The floor of a plate reader's dark chamber carries the moving stage, above mains electronics. Positions are x, y from the instrument's centre, front negative.
- Four legs at (±155, ±185), 56 N each.
- Chamber walls 8 mm thick, centred on x −121 and 169, y −234 and 202; the side walls are located by 4 mm dowels.
- Stage rail, 400 long, centred on (−62, −28). Its belt runs from a NEMA 17 motor at (−96, 165), shifted ±2 mm for tension, to an idler at (−96, −219).
- Two 16 mm optical barrels with 35 mm flanges enter from below at (61, −105) and (61, −55).
- A heated plate, 176 × 296, stands on posts at x −20 and 142, y −221 and 61.
- 100 mL spilled over the heated plate must stay off the electronics, even with the drain blocked.
- Grommets: 20 mm for fibres at (−150, −15), 25 for leads at (10, 170).
- Underneath, M4: the electronics' tray hangs at (±135, −43) and (±135, 187), clips hold the mains wires at (−140, ±110) and (40, −163), and the earth screw is at (−140, 205). The drain's hose nipple, M8 × 1, is at (100, −140).
- Stop pins of 6 mm for the stage at (−52, −222.7) and (−52, 162.7).
- Room: 373 mm wide, back to y 226.
- At most 3 kg; 800 a year.

The stage's rail, its belt drive and the lower optics must line up, so one flat plate carries them, 356 × 453 × 6 mm. In aluminium it weighs about 2.2 kg; in steel it would be 6.5 kg, over the limit. It is laser-cut, then drilled, tapped and reamed in a jig, and anodised black against stray light. The coating insulates, so the earth screw's thread and a spot 12 mm across round it on the underside are masked and stay bare.

A sump 2 mm deep is milled under the whole heated plate. Less its islands it covers about 62,000 mm², so it holds about 120 mL with the drain blocked. That leaves 4 mm of metal below.

Every hole in the sump except the drain's stands on an island of full height, so liquid in the sump doesn't reach the screws or barrels first. Some of a spill also runs down the barrels, through the heated plate's 18 mm holes round them; a foam ring glued to the island round each barrel must keep it out of the bore. The islands also keep the full 6 mm for threads. One island 35 mm wide serves both barrels, whose holes are reamed to 16.03 mm.

The motor's holes are slots that let it slide 2 mm each way. Large holes for leads and fibres lie outside the sump.

The part in CadQuery (millimetres):

```python
"""Base plate."""

import cadquery as cq

FEET = [(x, y) for x in (-155, 155) for y in (-185, 185)]
PLATE_T = 6
BAR_T = 8
LEFT, RIGHT, FORE, AFT = -117, 165, -230, 198  # inside of the chamber
BACK_EDGE = 215
MID_X, MID_Y = (LEFT + RIGHT) / 2, (FORE + AFT) / 2
SIDE_HOLES, END_HOLES = (-206, 0, 206), (-100, 100)
WALL_HOLES = [(x, MID_Y + s) for x in (LEFT - BAR_T / 2, RIGHT + BAR_T / 2) for s in SIDE_HOLES] + [(MID_X + s, y) for y in (FORE - BAR_T / 2, AFT + BAR_T / 2) for s in END_HOLES]
DOWEL = 4
DOWEL_ALONG = 150
WALL_DOWELS = [(LEFT - BAR_T / 2, MID_Y - DOWEL_ALONG), (RIGHT + BAR_T / 2, MID_Y + DOWEL_ALONG)]  # one for each side wall
SUMP_X, SUMP_Y, SUMP_DEPTH, SUMP_R, ISLAND_D = (-40, 162), (-229, 96), 2, 6.5, 11  # holds 120 ml, below every opening of the floor
DRAIN = (100, -140)
DUCT, DUCT_D = (-150, -15), 20  # hole for the front optical barrel's fibres
ENTRY = (10, 170)
ENTRY_D = 25
MAINS_X = -128
CLIP_REACH = 12
HEAD_X, FILTER_Y, MONO_Y = 61, -105, -55  # the two optical axes
PARK_Y = (FILTER_Y + MONO_Y) / 2  # midway between them, and the middle of the heated plate
Y_IN = 80
Y_OUT = 254
RAIL_PITCH = 25
CARRIAGE_L = 45.4
Y_RAIL_X = -62
Y_RAIL_Y = -28
Y_RAIL_L = 400
TAIL = 137
BEAM_Y = PARK_Y + TAIL
STOP_REACH, STOP_ASIDE = CARRIAGE_L / 2 + 3, 10
Y_STOPS = [(Y_RAIL_X + STOP_ASIDE, BEAM_Y + s) for s in (-Y_OUT - STOP_REACH, Y_IN + STOP_REACH)]
Y_BELT_X, Y_MOTOR_Y, Y_IDLER_Y = -96, 165, -219
TAKE_UP = 2
HEAT_HOLES = [(x, y) for x in (-81, 81) for y in (-141, 141)]
BARREL_D = 16
FLANGE_D = 35
FLANGE_PITCH = 26
SENSOR_D = 8
TRAY_HOLES = [(x, y) for x in (-135, 135) for y in (-43, 187)]  # the tray hangs under the base plate, and lifts out with it
EARTH_SCREW = (-140, 205)
PRESS, SLIP = 0.03, 0.03  # reamed: under a pin's size, and over that of a dowel, shaft or barrel
CLEAR = {2.5: 2.9, 3: 3.4, 4: 4.5, 5: 5.5}


def pair(pitch, x=0, y=0):
    return [(x - pitch / 2, y), (x + pitch / 2, y)]


def rail_holes(length):
    return [RAIL_PITCH * (k + 0.5) - length / 2 for k in range(length // RAIL_PITCH)]


def motor_slots():
    """For a NEMA 17 motor that slides along its belt."""
    return (
        cq.Workplane("XY")
        .slot2D(2 * TAKE_UP + 22.4, 22.4, 90)
        .rarray(31, 31, 2, 2)
        .slot2D(2 * TAKE_UP + 4.4, 4.4, 90)
        .extrude(PLATE_T)
    )


HEADS = [(HEAD_X, FILTER_Y), (HEAD_X, MONO_Y)]
CLIP_HOLES = [(MAINS_X - CLIP_REACH, 110), (MAINS_X - CLIP_REACH, -110), (40, -175 + CLIP_REACH)]  # for clips on the mains wires, which run along y at the first two and along x at the third

posts = [(HEAD_X + x, PARK_Y + y) for x, y in HEAT_HOLES]

# every hole in it but the drain stands on an island
front_islands = (
    cq.Workplane("XY")
    .pushPoints([(x, y - 20) for x, y in (posts[0], posts[2])])
    .slot2D(40 + ISLAND_D, ISLAND_D, 90)
    .extrude(-SUMP_DEPTH)
)
foot_island = (
    cq.Workplane("XY")
    .moveTo(FEET[2][0] + 20, FEET[2][1])
    .slot2D(40 + ISLAND_D, ISLAND_D)
    .extrude(-SUMP_DEPTH)
)
round_islands = (
    cq.Workplane("XY")
    .pushPoints([posts[1], posts[3], CLIP_HOLES[2], TRAY_HOLES[2]])
    .circle(ISLAND_D / 2)
    .extrude(-SUMP_DEPTH)
)
head_island = (
    cq.Workplane("XY")
    .moveTo(HEAD_X, PARK_Y)
    .slot2D(MONO_Y - FILTER_Y + FLANGE_D, FLANGE_D, 90)
    .extrude(-SUMP_DEPTH)
)
sump = (
    cq.Workplane("XY")
    .moveTo(sum(SUMP_X) / 2, sum(SUMP_Y) / 2)
    .rect(SUMP_X[1] - SUMP_X[0], SUMP_Y[1] - SUMP_Y[0])
    .extrude(-SUMP_DEPTH)
    .cut(front_islands)
    .cut(foot_island)
    .edges("|Z and (<X or >X or <Y or >Y)")
    .fillet(SUMP_R)
    .cut(round_islands)
    .cut(head_island)
)

base = (
    cq.Workplane("XY")
    .moveTo(0, (FORE - BAR_T + BACK_EDGE) / 2)
    .rect(356, BACK_EDGE - FORE + BAR_T)
    .extrude(-PLATE_T)
    .edges("|Z")
    .fillet(5)
    .cut(sump)
)
for points, d in (
    (WALL_HOLES, CLEAR[4]),
    (WALL_DOWELS, DOWEL + SLIP),
    ([DUCT], DUCT_D),
    (posts, 3),
    (FEET, CLEAR[5]),
    ([ENTRY], ENTRY_D),
    (Y_STOPS, 6 - PRESS),
    ([(Y_RAIL_X, Y_RAIL_Y + s) for s in rail_holes(Y_RAIL_L)], 3),
    ([(Y_BELT_X, Y_IDLER_Y)], 5),
    ([DRAIN], SENSOR_D),
    ([*CLIP_HOLES, *TRAY_HOLES, EARTH_SCREW], 4),
    (HEADS, BARREL_D + SLIP),
    ([p for head in HEADS for p in pair(FLANGE_PITCH, *head)], 3),
):
    base = base.pushPoints(points).hole(d)

result = base.cut(motor_slots().translate((Y_BELT_X, Y_MOTOR_Y, -PLATE_T)))
```
